At the elbow of a door closer's arm, this stud lets a nut-like head screw down as the door opens, until friction holds the door. Heights are from the main arm's top face. The arm is 7 mm thick; its eye has 36 internal involute serrations of module 0.4 and 25 degrees, and an M3 cone-point screw enters from the side at -3.5 mm. The head is threaded M12 x 1.5 from 3.5 mm above its underside and is 13.5 mm tall. Its underside has a hollow cone of 118 degrees, 16 mm across at the rim, which must bind with the rim at 2.3 mm. In use the head rises to 16.1 mm at its top. A cap held by an M5 x 8 screw goes on the stud's end and must not touch it. The elbow takes 70 N m, estimated to clamp the cone with 36 kN. We need 50,000 a year.

The collar carries the 36 kN clamping force. Its upper face is the matching 118 degree cone, so it thickens from 2.3 mm at the rim to 3.8 at the stem, where bending is greatest, and a 1 mm radius eases the corner. The thread's 88 mm² stress area sees about 410 MPa.

The stud is 16MnCr5, cold headed and rolled, with the cone case hardened and ground against wear. The foot takes no case, which would run right through teeth 0.63 mm thick. Its 36 teeth are 2.35 mm long and carry 70 N m at 183 MPa in shear. One tooth resets the holding angle by 10 degrees of elbow.

Between foot and collar a 13.3 mm neck, just under the teeth's root, lets the hob run out and takes the locking screw. The stud ends at 16.7 mm, so the cap clears the head by 0.6. Its M5 thread is 7.5 mm deep.

CAD program (CadQuery, mm):

```python
"""Hold-open stud. Its collar stands on z = 0, its foot points down."""

from math import cos, pi, radians, sin, tan
import cadquery as cq

NECK_D = 16
NECK_H = 2.3
STUD_D = 12
STUD_PITCH = 1.5
STUD_L = 16.7
STUD_TAP = 7.5
CONE_ANGLE, CONE_ROOT, STUD_THREAD_AT = 118, 1, 5.3  # the friction cone, the radius at its root, and where the thread ends above it
FOOT_L, FOOT_NECK, FOOT_NECK_L = 7, 13.3, 4.65  # the neck gives the hob room, and takes the set screw
SERRATION_M = 0.4
SERRATIONS = 36
SERRATION_ANGLE = 25


def turned(*profile):
    """A solid of revolution about z from (radius, z) points."""
    return cq.Workplane("XZ").polyline(profile).close().revolve(360, (0, 0, 0), (0, 1, 0))


def drilled(d, depth):
    """The room that a twist drill leaves in the stud's end, with its 118 degree point."""
    bottom = STUD_L - depth
    return turned((0, STUD_L + 1), (d / 2, STUD_L + 1), (d / 2, bottom), (0, bottom - d / 2 / tan(radians(59))))


def rolled_from(d, pitch):
    """The blank's diameter under a rolled thread."""
    return d - 0.65 * pitch


def serration():
    """The corners of the stud's serrated foot."""
    m, pitch_r = SERRATION_M, SERRATION_M * SERRATIONS / 2
    root, tip = -1.25 * m, m
    flanks = [
        (pitch_r + h, side * (pi * m / 4 - h * tan(radians(SERRATION_ANGLE))) / pitch_r)
        for side, h in ((-1, root), (-1, tip), (1, tip), (1, root))
    ]
    return [
        (r * cos(k * 2 * pi / SERRATIONS + turn), r * sin(k * 2 * pi / SERRATIONS + turn))
        for k in range(SERRATIONS)
        for r, turn in flanks
    ]


def friction_cone(d):
    """How far the cone stands above its rim at this diameter."""
    return (NECK_D - d) / 2 / tan(radians(CONE_ANGLE / 2))


blank = rolled_from(STUD_D, STUD_PITCH)
root = NECK_H + friction_cone(blank)

# The foot's neck, the collar with its cone, the thread's blank and the thread
stud = turned(
    (0, -FOOT_NECK_L),
    (FOOT_NECK / 2, -FOOT_NECK_L),
    (FOOT_NECK / 2, 0),
    (NECK_D / 2, 0),
    (NECK_D / 2, NECK_H),
    (blank / 2, root),
    (blank / 2, STUD_THREAD_AT),
    (STUD_D / 2, STUD_THREAD_AT),
    (STUD_D / 2, STUD_L),
    (0, STUD_L),
)
stud = stud.edges(cq.selectors.NearestToPointSelector((0, 0, root))).fillet(CONE_ROOT)

foot = (
    cq.Workplane("XY", origin=(0, 0, -FOOT_L))
    .polyline(serration())
    .close()
    .extrude(FOOT_L - FOOT_NECK_L)
)

result = stud.union(foot).cut(drilled(5, STUD_TAP)).cut(drilled(4.2, STUD_TAP + 1.5))
```
